A stepper's shaft turns this crank, which moves a link pinned 35 mm from the shaft's axis. Heights count from the motor's face. The shaft is 5 mm across and ends at 24 mm; its flat runs from 9 mm to the end, 2 mm from the axis. Around it an encoder reaches up to 16.6 mm, and a flat board, 16 to 30 mm from the axis, up to 19.4 mm. The link's bearing has its inner ring, 5.4 mm across, at 31.4 mm. It is held by a 4 mm shoulder screw with an M3 thread, whose shoulder passes 1.8 mm beyond the ring's face. The link's load is 6.2 N at 35.5 mm, and the motor can give 0.4 N m. The crank must come off by hand for service, and 30 are made each year.

The crank has to step over the encoder's board and then out to the link, so it is milled from both sides in aluminium 6061-T6. The arm starts at 21.5 mm, 2.1 mm above the board. A boss at its end rises to the bearing and finishes in a 5.4 mm land, which touches the inner ring only.

The arm is an I-section, 11.2 x 5 mm, with a 2 mm web and 1.8 mm rims. At the motor's full torque the bending stress is 400 / 85 = 5 MPa. The link's force is then 400 / 35 = 11.4 N, 11.5 mm above the arm's middle, so it also twists the arm with 131 N mm, which adds about 7 MPa of shear. Together that is about 12 MPa, and the aluminium yields at 240 or more, so the pockets can take weight out safely.

The hub alone would cover 5.5 mm of shaft. A collar 1.5 mm long, over the encoder, brings that to 7 mm. The bore is a sliding fit, and an M3 screw through the hub's flat tail bears on the shaft's flat. At 0.6 N m it presses with about 1000 N and holds 1.2 N m, three times the motor's torque. Loosening it frees the crank.

The part in build123d (millimetres):

```python
"""Crank. Heights count from the hub's back, 18.5 mm above the motor's face; x runs to the link's pin."""

import math
from build123d import *

FACE_OFFSET = 35.5  # the link's middle plane to the motor's face
CRANK_LENGTH = 35
M3 = 3
LEAD_IN = 0.3
DRILL_POINT = 140
SHAFT_L = 24
CRANK_W, ARM_WIDTH = 11.7, 11.2
CRANK_BACK = 17  # the link's middle plane to the hub's back
HUB_H, HUB_TAIL, HUB_TAIL_W = 10, 7.3, 7
ARM_FROM, ARM_TO, ARM_RIM, ARM_POCKET, POCKET_R, POCKET_BLEND = 3, 8, 1.8, 1.5, 1.6, 0.5
BOSS_FROM, BOSS_TAPER, BOSS_TO, BOSS_TIP_D = 1.5, 8.2, 12.6, 9.6
LAND_D, LAND_H = 5.4, 0.3  # as wide as the bearing's inner ring; the shoulder screw is tightened to 0.5 N m
COLLAR_D, COLLAR_H = 8.5, 1.5  # carries the bore on to the encoder, so that it takes 7 of the shaft
HUB_BORE = 5  # H7, a dry sliding fit on the NEMA 14 shaft: with its screw loosened the crank comes off by hand
HUB_DEPTH = SHAFT_L - FACE_OFFSET + CRANK_BACK
HUB_SCREW_Z = 2.9
PIN_SEAT, PIN_SEAT_DEPTH = 4, 2.9
UP = (Align.CENTER, Align.CENTER, Align.MIN)
DOWN = (Align.CENTER, Align.CENTER, Align.MAX)


def polar(radius, angle):
    return radius * math.cos(math.radians(angle)), radius * math.sin(math.radians(angle))


def point_length(d):
    return d / 2 / math.tan(math.radians(DRILL_POINT / 2))


def blind_hole(d, depth, lead_in=LEAD_IN):
    """A drilled hole from z = 0 down, with its chamfer and the drill's point."""
    with BuildPart() as hole:
        with BuildSketch(Plane.XZ):
            Polygon((0, 0), (0, -depth - point_length(d)), (d / 2, -depth), (d / 2, -lead_in), (d / 2 + lead_in, 0), align=None)
        revolve(axis=Axis.Z)
    return hole.part


def countersink(d):
    """The lead-in of a hole whose mouth is at z = 0."""
    with BuildPart() as cone:
        Cone(d / 2, d / 2 + LEAD_IN, LEAD_IN, align=DOWN)
    return cone.part


def hub_outline():
    """Round toward the arm, with a flat tail for the screw."""
    corner = math.hypot(HUB_TAIL, HUB_TAIL_W / 2)
    x, y = polar(CRANK_W / 2, math.degrees(math.atan2(HUB_TAIL_W / 2, -HUB_TAIL) - math.acos(CRANK_W / 2 / corner)))
    with BuildSketch() as sketch:
        with BuildLine():
            Polyline((x, y), (-HUB_TAIL, HUB_TAIL_W / 2), (-HUB_TAIL, -HUB_TAIL_W / 2), (x, -y))
            ThreePointArc((x, -y), (CRANK_W / 2, 0), (x, y))
        make_face()
    return sketch.sketch


def arm_outline():
    with BuildSketch() as sketch:
        Rectangle(CRANK_LENGTH, ARM_WIDTH, align=(Align.MIN, Align.CENTER))
    return sketch.sketch


def arm_pocket():
    with BuildSketch() as sketch:
        Rectangle(CRANK_LENGTH, ARM_WIDTH - 2 * ARM_RIM, align=(Align.MIN, Align.CENTER))
        with Locations((0, 0), (CRANK_LENGTH, 0)):
            Circle(CRANK_W / 2 + LEAD_IN, mode=Mode.SUBTRACT)
        fillet(sketch.vertices().filter_by(lambda v: abs(v.Y) > 1), POCKET_R)
    return sketch.sketch


with BuildPart() as pocket:
    extrude(Pos(0, 0, ARM_TO) * arm_pocket(), -ARM_POCKET)
    fillet(pocket.edges().group_by(Axis.Z)[0], POCKET_BLEND)
    mirror(about=Plane.XY.offset((ARM_FROM + ARM_TO) / 2))
with BuildPart() as crank:
    extrude(Pos(0, 0, ARM_FROM) * arm_outline(), ARM_TO - ARM_FROM)
    extrude(hub_outline(), HUB_H)
    with Locations((CRANK_LENGTH, 0, BOSS_FROM)):
        Cylinder(CRANK_W / 2, BOSS_TAPER - BOSS_FROM, align=UP)
    with Locations((CRANK_LENGTH, 0, BOSS_TAPER)):
        Cone(CRANK_W / 2, BOSS_TIP_D / 2, BOSS_TO - BOSS_TAPER, align=UP)
    with Locations((CRANK_LENGTH, 0, BOSS_TO)):
        Cylinder(LAND_D / 2, LAND_H, align=UP)
    add(pocket.part, mode=Mode.SUBTRACT)
    with Locations((0, 0, -COLLAR_H)):
        Cylinder(COLLAR_D / 2, COLLAR_H, align=UP)
        Cylinder(HUB_BORE / 2, COLLAR_H + HUB_DEPTH, align=UP, mode=Mode.SUBTRACT)
        add(countersink(HUB_BORE), rotation=(180, 0, 0), mode=Mode.SUBTRACT)
    with Locations((CRANK_LENGTH, 0, BOSS_FROM)):
        add(countersink(M3), rotation=(180, 0, 0), mode=Mode.SUBTRACT)
    with Locations((CRANK_LENGTH, 0, BOSS_TO + LAND_H)):
        add(blind_hole(PIN_SEAT, PIN_SEAT_DEPTH), mode=Mode.SUBTRACT)
        Hole(M3 / 2)
    with Locations(Plane.YZ.offset(-HUB_TAIL)):
        with Locations((0, HUB_SCREW_Z)):
            Cylinder(M3 / 2, HUB_TAIL, align=UP, mode=Mode.SUBTRACT)

result = crank.part
```
